Job: the outboard rim of a twin-rim wheel inside a small robot's track, with the bearing that sets the wheel's place on its axle. Measure from the track's middle plane, outboard positive.

- Bearing: 9 mm outside, 4 mm wide, from +8.1 to +12.1 mm. Its inboard face locates the wheel. A 6 mm spacer runs inboard from it.
- Other half: a 12.4 mm tubular spigot that ends at +6.6 mm, to be joined for good.
- Track barrels: inner faces 23.8 mm from the axle, reaching out to +17.5 mm.
- Track horns: ±6.5 mm wide, reaching in to 16.3 mm from the axle.
- Axle bolt head: 7 mm across, out to +16.1 mm.

Up to 30 N on the wheel, about half on this rim, with knocks and dust. Annual quantity 8,000.

The rim runs from +7 to +17 mm. That clears the horns by 0.5 mm and supports the barrels almost to their ends. Its diameter is 47.2 mm.

ABS suits both the mould and the joint, since solvent cement bonds it. The socket is 7 mm deep and 0.05 mm larger in radius than the spigot, which leaves room for cement. Its outside is 15.5 mm across, well inside the horns.

The bearing stops on a 1.5 mm shoulder with a 7.6 mm bore, which touches only the outer ring and lets the spacer through. The seat is relieved to 9.1 mm, and only six crush ribs, 8.92 mm across their crests, grip the ring. So the bearing is tight but the hub is hardly stretched.

Walls are 1.5 mm thick. Six low ribs and six 10 mm holes keep the web stiff and light.

CAD program (CadQuery, mm):

```python
"""Outer wheel half. The wide rim, with a socket for the inner half.

z = 0 is the rim's inboard face, 7 mm outboard of the track's middle plane; +z points outboard.
"""

from math import radians, tan
import cadquery as cq

SHEET = 2  # thickness of the side plate that carries the axle
TOOTH_ROWS = (13.5, 33.5)
DRAFT = 1
TRACK_X = 86.5  # inner edge of a track
TRACK_MIDDLE = TRACK_X + sum(TOOTH_ROWS) / 2
PLATE_X = 77.5  # inner face
PLATE_OUT = PLATE_X + SHEET
LIGHTENING_R = 15
LIGHTENING_D = 10
WHEEL_D = 47.2
WHEEL_GAP = 14
OUTER_RIM_W = 10
WALL = 1.5
RIB_T = 1.1
RIBS = 6
SOCKET_L = 7
GLUE_GAP = 0.05
BEARING_D = 9
BEARING_W = 4
SHOULDER_BORE = 7.6
SEAT_PLAY, CRUSH_RIBS, CRUSH_RIB_D, CRUSH = 0.1, 6, 1, 0.08  # on the diameter: a seat clears its ring, and only the crests of its ribs grip
BEARING_LEAD, HUB_D = 0.5, BEARING_D + 2 * WALL + 0.4
SPACER_L = 30
FLANGE_NUT_M4 = (4, 7, 4.6)
BEARING_XS = (PLATE_OUT + FLANGE_NUT_M4[2], PLATE_OUT + FLANGE_NUT_M4[2] + BEARING_W + SPACER_L)  # inner faces of a wheel's bearings


def lean(height):
    """What a moulded wall of that height moves by its draft."""
    return height * tan(radians(0.8 * DRAFT))


def wheel_half(rim_w, seat_z, hub):
    """Rim, pierced web and ribs round a hub, whose half section runs from the top of the web round to its underside. seat_z: the floor of its bearing's seat."""
    rim, inside = WHEEL_D / 2, WHEEL_D / 2 - WALL
    rib_h = min(rim_w - 1, max(z for _, z in hub) - 1) - WALL
    rim_top, rim_root, hub_root = (
        cq.selectors.NearestToPointSelector((*at, 0)) for at in ((rim, rim_w), (inside, WALL), hub[0])
    )
    section = (
        cq.Sketch()
        .polygon([(rim, 0), (rim - lean(rim_w), rim_w), (inside + lean(rim_w), rim_w), (inside, WALL), *hub, (rim, 0)])
        .vertices(rim_top + rim_root + hub_root)
        .fillet(WALL / 3)
    )
    half = cq.Workplane("XZ").placeSketch(section).revolve(360, (0, 0, 0), (0, 1, 0))
    ribs = (
        cq.Workplane("XY")
        .workplane(offset=WALL - 0.5)
        .polarArray((HUB_D / 2 + inside) / 2, 0, 360, RIBS)
        .rect(inside - HUB_D / 2 + WALL, RIB_T)
        .extrude(rib_h + 0.5, taper=DRAFT)
    )
    lightening = (
        cq.Workplane("XY")
        .polarArray(LIGHTENING_R, 180 / RIBS, 360, RIBS)
        .eachpoint(cq.Solid.makeCone(LIGHTENING_D / 2, LIGHTENING_D / 2 + lean(WALL), WALL))
    )
    # the seat is relieved between its crush ribs, so that the hub isn't stretched
    seat_plane = cq.Workplane("XY", origin=(0, 0, seat_z))
    crush_ribs = (
        seat_plane
        .polarArray((BEARING_D - CRUSH + CRUSH_RIB_D) / 2, 180 / CRUSH_RIBS, 360, CRUSH_RIBS)
        .circle(CRUSH_RIB_D / 2)
        .extrude(2 * BEARING_W, combine=False)
    )
    relief = (
        cq.Workplane("XY", origin=(0, 0, seat_z))
        .circle((BEARING_D + SEAT_PLAY) / 2)
        .extrude(2 * BEARING_W)
        .cut(crush_ribs)
    )
    return half.union(ribs).cut(lightening).cut(relief)


def bearing_seat(floor, mouth):
    """Half section from the hub's end down the lead-in, past the seat's crush ribs and through its shoulder."""
    seat = BEARING_D / 2 - CRUSH
    return [(HUB_D / 2, mouth), (seat + 0.4, mouth), (seat, mouth - BEARING_LEAD), (seat, floor), (SHOULDER_BORE / 2, floor), (SHOULDER_BORE / 2, floor - WALL)]


OUTER_WHEEL_X = TRACK_MIDDLE + WHEEL_GAP / 2
OUTER_SEAT_Z = BEARING_XS[1] - OUTER_WHEEL_X
SOCKET_FLOOR = OUTER_SEAT_Z - WALL

mouth, socket, end = OUTER_SEAT_Z + BEARING_W, HUB_D / 2 + GLUE_GAP, SOCKET_FLOOR - SOCKET_L

result = wheel_half(OUTER_RIM_W, OUTER_SEAT_Z, [
    (HUB_D / 2 + lean(mouth), WALL), *bearing_seat(OUTER_SEAT_Z, mouth), (socket, SOCKET_FLOOR), (socket + lean(SOCKET_L), end + 0.4),
    (socket + 0.4, end), (socket + WALL - lean(SOCKET_L), end), (socket + WALL, 0)])
```
